Each pole of a four-pole alternator rotor, turning at 1,500 rpm in cooling air that enters at up to 40 °C, needs a coil that gives 2,600 ampere-turns from at most 11 A of direct current; 4,800 are needed a year. Seen from the shaft's axis, the pole is 64 wide and 266 long, is wrapped in 0.5 of insulating paper and ends under a fixed shoe 120 wide, whose papered underside lies at 75.5, while the neighbouring poles stand at 90 degrees and their flanks meet this one's at 32. Wedges bear on the coil's flanks 57 from the pole's middle plane, rods with their undersides at 76 hold the end turns against centrifugal force, and beyond each end of the pole there is 35 of room.

The coil has to fit a space that narrows toward the shaft. I take 240 turns: 240 × 11 A = 2,640 ampere-turns. Enamelled copper wire of 1.6 has 2.01 mm², so it carries 5.5 A/mm².

The wire is wound directly on the papered pole, because a finished coil with an opening 65 wide can't pass the 120 shoe. Varnish then bonds the turns.

Each side reaches from 35 to 75.5 from the axis and is up to 24.5 thick, out to the wedges. Toward the shaft its flank is cut back at 45 degrees, which leaves 2.8 to the next coil; with square sides the two would overlap. The remaining section is about 700 mm², of which 240 × 2.01 = 482 mm² is copper.

The end turns stand 25 beyond the pole, within the 35 available, and their outer corners are rounded by 25.

The model, in build123d:

```python
"""Field coil. 240 turns of 1.6 wire round the pole that points along +z.

The x axis is the shaft's axis, and the pole reaches from x = 152 to x = 418.
"""

from math import radians, tan
from build123d import *

FRAME_X = (100, 480)
CORE_X = (155, 415)
POLE_W = 64
SHOE_Z = 76
COIL_W = 114
COIL_ROOT = 35
WRAP_T = 0.5
DAMPER_T = 3
POLE_ENDS = (CORE_X[0] - DAMPER_T, CORE_X[1] + DAMPER_T)
MAIN_POLE = (POLE_ENDS, POLE_W)
X = Vector(1, 0, 0)
Y = Vector(0, 1, 0)
CUT = Mode.SUBTRACT


def centred(size, mid=0):
    return mid - size / 2, mid + size / 2


def grown(span, by):
    return span[0] - by, span[1] + by


def across(axis, at):
    """The sketch plane square to an axis: (y, z) across X, (x, z) across Y, (x, y) across Z."""
    return Plane.YZ.offset(at) if axis == X else Plane.XZ.offset(-at) if axis == Y else Plane.XY.offset(at)


def prism(axis, face, span, mode=Mode.ADD):
    extrude(across(axis, span[0]) * face, amount=span[1] - span[0], dir=axis, mode=mode)


def rounded(points, radii):
    """Edges along points, each corner rounded by its radius."""
    points = [Vector(p) for p in points]
    edges, last = [], points[0]
    for a, b, c, r in zip(points, points[1:], points[2:], radii):
        come, go = (b - a).normalized(), (c - b).normalized()
        back = r * tan(radians(come.get_angle(go)) / 2)
        edges.append(Edge.make_line(last, b - come * back))
        last = b + go * back
        if r:
            edges.append(Edge.make_tangent_arc(b - come * back, come, last))
    return [*edges, Edge.make_line(last, points[-1])]


def polygon(outline, r):
    """A face with corners of radius r."""
    start = (Vector(outline[0]) + Vector(outline[-1])) / 2
    return Face(Wire(rounded([start, *outline, start], [r] * len(outline))))


def plate(axis, outline, span, r=0, mode=Mode.ADD):
    prism(axis, polygon(outline, r), span, mode)


def block(xs, ys, zs, r=0, along=None, mode=Mode.ADD):
    """A box between limits, with its edges (or those along one axis) rounded."""
    spans = (xs, ys, zs)
    with BuildPart(mode=Mode.PRIVATE) as box:
        with Locations(Vector(*(sum(span) / 2 for span in spans))):
            Box(*(abs(b - a) for a, b in spans))
        if r:
            fillet(box.edges().filter_by(along) if along else box.edges(), r)
    add(box.part, mode=mode)


def round_pole(pole, build, zs, mode=Mode.ADD):
    ends, width = pole
    block(grown(ends, build), centred(width + 2 * build), zs, build, Axis.Z, mode)


with BuildPart() as coil:
    round_pole(MAIN_POLE, (COIL_W - POLE_W) / 2, (COIL_ROOT, SHOE_Z - WRAP_T))
    plate(X, [(0, 2), (COIL_W, COIL_W + 2), (-COIL_W, COIL_W + 2)], FRAME_X, mode=Mode.INTERSECT)
    round_pole(MAIN_POLE, WRAP_T, (0, SHOE_Z), CUT)

result = coil.part
```
